- Closes a robot's frame and carries its lift, which must come out with it as one unit.
- Datum: plate's centre over the wheel axis; x right, y to the tail.
- Side walls: flanges at x ±172 to ±200, M5 nuts at x ±190, y −140, 0, 140.
- Guide bushes: 28 mm bodies at (±158, ±208); M4 screws on 38 mm circles.
- Shaft hangers below at x ±119: M6 threads at y ±15, 6 mm dowels at y ±27.
- Battery, 150 × 125 mm, lifts out at (0, −120); its strap is screwed down 71 mm fore and aft.
- M5 nuts below at (±48, 273) and (±18, 137); M12 × 1 sensor at (−48, 40).
- Hands reach plugs or leads at (0, −232), (0, 232), (88, −120) and (−45, 105).
- A deck comes down to 9 mm above.
- Load: 200 N per hanger; the one at x +119 also holds the lift's gearbox against 12 N m, fore and aft.
- Body outline 500 × 650 mm, rounded; 200 a year.

Everything the lift needs lies in one plane, so a flat 5 mm plate of 6061-T6 is enough. It is laser cut to 570 × 400 mm with rounded ends.

Each hanger pulls 53 mm inside its wall: 200 N × 53 mm = 10.6 N m. Counting only the 70 mm of plate between y ±35, less the four holes in line there, 44.7 mm is left. The modulus is 186 mm³ and the stress 57 MPa. The gearbox turns against its hanger with 2 × 200 N × 30 mm of crank = 12 N m. If a 70 mm strip of plate behind that hanger took it all, 12 N m / 292 mm³ would add 41 MPa. Even the two together, 98 MPa, are far below the 240 MPa that this alloy bears before it yields.

The four bush seats and the dowel holes are machined in one set-up after cutting. The guides and the lift shaft must agree with each other, and laser edges are not true enough for that. Bush, strap and sensor threads are cut in the plate itself.

The battery opening leaves 1 mm round the battery, except where the plug's bay joins it, so the plate also steadies the battery's top. Two 192 × 54 mm hand holes and two smaller bays give access to the plugs and leads. The M5 screws into the walls and at (±18, 137) are countersunk.

Sharp laser-cut edges can cut hands and leads, so the outline and every opening are broken by 0.3 mm on both faces. The holes are filled by screws, dowels, bushes and the sensor, and are only deburred.

CAD program (build123d, mm):

```python
"""Top plate, seen from above; its upper face lies on z = 0."""

import math
from build123d import *

SIDES = (1, -1)
CLEAR = {3: 3.4, 4: 4.5, 5: 5.5, 6: 6.6, 8: 9}  # clearance holes
CORE = {3: 2.5, 4: 3.3, 5: 4.2, 6: 5, 8: 6.8}  # tap drills
SUNK_D = 11.2  # countersink for ISO 10642 M5
EDGE_BREAK = 0.3  # on the outline and the openings, both faces


def grid(a, b):
    return [(s * a, t * b) for s in SIDES for t in SIDES]


def diagonals(circle):
    return grid(circle / math.sqrt(8), circle / math.sqrt(8))


WIDTH = 500
LENGTH = 650
END_R, CORNER_R = 600, 155
GUIDE_X, GUIDE_Y = 158, 208
GUIDES = grid(GUIDE_X, GUIDE_Y)
FIN_PITCH = 96
EYE_AT = (-FIN_PITCH / 2, 40)
WALL_SCREW_X, WALL_SCREWS = 190, (-140, 0, 140)
RIB_Y = 150
TOP_T = 5
TOP_W = 400
TOP_INSET = 40
HAND_W, HAND_L, HAND_Y, HAND_R = 192, 54, 232, 20  # hand holes to the shell's plug and the fuses
PLUG_BAY, BOARD_BAY = (88, -120, 72, 84), (-45, 105, 130, 42)  # middle and size of those to the battery plug and the board
HANGER_X = 111
HANGER_T = 16
HANGER_SCREWS = (-15, 15)
HANGER_DOWELS = (-27, 27)
DOWEL_D = 6
BALL_BUSH_D = 28
BALL_BUSH_BOLTS = diagonals(38)
EYE_D = 12
BATTERY_Y = -120
BATTERY_W = 150
BATTERY_L = 125
BATTERY_PLAY = 2
RETAINER_SCREWS = (-71, 71)
TONGUE_SCREWS = (-18, 18)
TONGUE_Y = RIB_Y - 13
TAIL_SCREWS = [(s * 48, 273) for s in SIDES]
END_Y = END_R - LENGTH / 2  # centre of the nose's arc
CORNER_X = WIDTH / 2 - CORNER_R
BLEND = math.degrees(math.asin(CORNER_X / (END_R - CORNER_R)))  # where the end arc meets the corner
CORNER_Y = (END_R - CORNER_R) * math.cos(math.radians(BLEND)) - END_Y


def on_nose(turn, out=0.0):
    """The point of the plan whose normal is turned so far from the nose toward +x, standing out from the body's outline."""
    s, c = math.sin(math.radians(turn)), math.cos(math.radians(turn))
    if abs(turn) <= BLEND:
        return (END_R + out) * s, END_Y - (END_R + out) * c
    return math.copysign(CORNER_X, turn) + (CORNER_R + out) * s, -CORNER_Y - (CORNER_R + out) * c


def nose_line(sweep, out):
    """Three arcs round the nose."""
    turns = (-sweep, -BLEND, BLEND, sweep)
    return [Edge.make_three_point_arc(on_nose(a, out), on_nose((a + b) / 2, out), on_nose(b, out)) for a, b in zip(turns, turns[1:])]


def plan(out):
    """The body's outline from above."""
    nose = nose_line(90, out)
    sides = [Edge.make_line((s * (WIDTH / 2 + out), -CORNER_Y), (s * (WIDTH / 2 + out), CORNER_Y)) for s in SIDES]
    return Face(Wire(nose + sides + [arc.rotate(Axis.Z, 180) for arc in nose]))


def tapped(d, depth=None, drill=None):
    """A tapped hole at the current locations: the thread at its major diameter, then the rest of the drilled core."""
    Hole(d / 2, depth)
    if drill:
        Hole(CORE[d] / 2, drill)


WALL_BOLTS = [(s * WALL_SCREW_X, y) for s in SIDES for y in WALL_SCREWS]
HANGER_BOLTS = [(s * (HANGER_X + HANGER_T / 2), y) for s in SIDES for y in HANGER_SCREWS]
BUSH_BOLTS = [(x + u, y + v) for x, y in GUIDES for u, v in BALL_BUSH_BOLTS]
HANGER_PINS = [(s * (HANGER_X + HANGER_T / 2), y) for s in SIDES for y in HANGER_DOWELS]
DOWEL_SLIP = DOWEL_D + 0.03
RETAINER_BOLTS = [(0, BATTERY_Y + y) for y in RETAINER_SCREWS]
TONGUE_BOLTS = [(x, TONGUE_Y) for x in TONGUE_SCREWS]

with BuildPart() as plate:
    with BuildSketch():
        add(plan(-TOP_INSET))
        Rectangle(TOP_W, LENGTH, mode=Mode.INTERSECT)
        with Locations(*[(0, s * HAND_Y) for s in SIDES]):
            RectangleRounded(HAND_W, HAND_L, HAND_R, mode=Mode.SUBTRACT)
        for x, y, width, length in (PLUG_BAY, BOARD_BAY):
            with Locations((x, y)):
                RectangleRounded(width, length, 8, mode=Mode.SUBTRACT)
        with Locations((0, BATTERY_Y)):
            RectangleRounded(BATTERY_W + BATTERY_PLAY, BATTERY_L + BATTERY_PLAY, 6, mode=Mode.SUBTRACT)
    extrude(amount=TOP_T, dir=(0, 0, -1))
    levels = plate.edges().group_by(Axis.Z)
    chamfer(levels[0] + levels[-1], EDGE_BREAK)  # spares hands and leads; the holes come later
    with Locations(*GUIDES):
        Hole(BALL_BUSH_D / 2)
    with Locations(*BUSH_BOLTS):
        tapped(4)
    with Locations(*RETAINER_BOLTS):
        tapped(5)
    with Locations(*HANGER_PINS):
        Hole(DOWEL_SLIP / 2)
    with Locations(*TAIL_SCREWS):
        Hole(CLEAR[5] / 2)
    with Locations(EYE_AT):
        tapped(EYE_D)
    with Locations(*HANGER_BOLTS):
        Hole(CLEAR[6] / 2)
    with Locations(*WALL_BOLTS, *TONGUE_BOLTS):
        CounterSinkHole(CLEAR[5] / 2, SUNK_D / 2, counter_sink_angle=90)

result = plate.part
```
